- This beam closes the tail of a spraying drone's welded frame, behind a sealed electrical bay.
- Datum: its middle, at mid-height.
- Neighbours at the ends: two corner beams, 30 mm wide and 40 mm high, that turn forward by 58°. The middle lines cross 108.6 mm to each side.
- Underneath: a floor, bedded in sealant and fixed at ±30 and ±95 mm.
- Aft face: a canopy, fixed at ±56 mm at mid-height.
- In the middle: a status lamp with an M8 x 0.75 threaded body, which points aft and has its wires in the bay.
- Load: up to 109 N m of bending at each end from the rear arms.
- Spray and washing outside.
- One for each drone, 600 a year.

The corner beams settle the outline, so the member continues their 30 x 40 mm box. Each end is mitred by 29°, half the turn, which gives two equal faces to weld. The aft face comes out 234 mm long.

With a 3 mm wall the floor and canopy screws find six turns of M3 thread in the metal itself. The lamp's thread is cut through both walls, so the lamp is held at two places 24 mm apart and its wires come out inside the bay.

That 8 mm hole lies at mid-height, where bending hardly loads the wall. The floor's holes are in the bottom wall and count for more: 109 N m over about 3,830 mm³ is 28 MPa.

6061-T6 is sawn, drilled in a jig, welded and then coated.

CAD program (FreeCAD, mm):

```python
"""Rear member."""

import math
import FreeCAD as App
import Part
from FreeCAD import Vector

FRAME_H = 40
FRAME_WALL = 3
RAIL_W = 30
REAR_MEMBER_X = -393
CORNER_REACH = 558
REAR_FLOOR_SCREWS = [(-272, 155), (-292, 155), (-393, 95), (-393, 30)]
REAR_X, REAR_Y, REAR_HEADING = -618, 626, 122
STUB_W = 40
TAIL_SCREW_Y = 56
STATUS_D = 8
UP = Vector(0, 0, 1)
LEFT = Vector(0, 1, 0)
RIGHT = Vector(0, -1, 0)
BOTH = (1, -1)

REAR = App.Placement(Vector(REAR_X, REAR_Y, 0), App.Rotation(UP, REAR_HEADING))
CORNER_START = REAR.multVec(Vector(-CORNER_REACH, STUB_W / 2, 0))
CORNER_MITRE = (180 - REAR_HEADING) / 2
CORNER_END = (CORNER_START.x - REAR_MEMBER_X) / math.sin(math.radians(REAR_HEADING))
REAR_HALF = CORNER_START.y + CORNER_END * math.cos(math.radians(REAR_HEADING))

# at, along, diameter, depth
REAR_MEMBER_BORES = [
    *((Vector(s * y, 0, -FRAME_H / 2), UP, 3, 2 * FRAME_WALL)
      for x, y in REAR_FLOOR_SCREWS if x == REAR_MEMBER_X for s in BOTH),
    *((Vector(s * TAIL_SCREW_Y, RAIL_W / 2, 0), RIGHT, 3, 2 * FRAME_WALL) for s in BOTH),
    (Vector(0, -RAIL_W / 2, 0), LEFT, STATUS_D, RAIL_W + 2),
]

half = RAIL_W / 2
mitre = half * math.tan(math.radians(CORNER_MITRE))
points = [
    Vector(-REAR_HALF + mitre, -half, -FRAME_H / 2),
    Vector(REAR_HALF - mitre, -half, -FRAME_H / 2),
    Vector(REAR_HALF + mitre, half, -FRAME_H / 2),
    Vector(-REAR_HALF - mitre, half, -FRAME_H / 2),
]
tube = Part.Face(Part.makePolygon(points + points[:1])).extrude(Vector(0, 0, FRAME_H))

length = 2 * (REAR_HALF + 40)
width = RAIL_W - 2 * FRAME_WALL
height = FRAME_H - 2 * FRAME_WALL
tube = tube.cut(Part.makeBox(length, width, height, Vector(-length / 2, -width / 2, -height / 2)))

for at, along, d, depth in REAR_MEMBER_BORES:
    tube = tube.cut(Part.makeCylinder(d / 2, depth, at, along))

result = tube
Part.show(result)
```
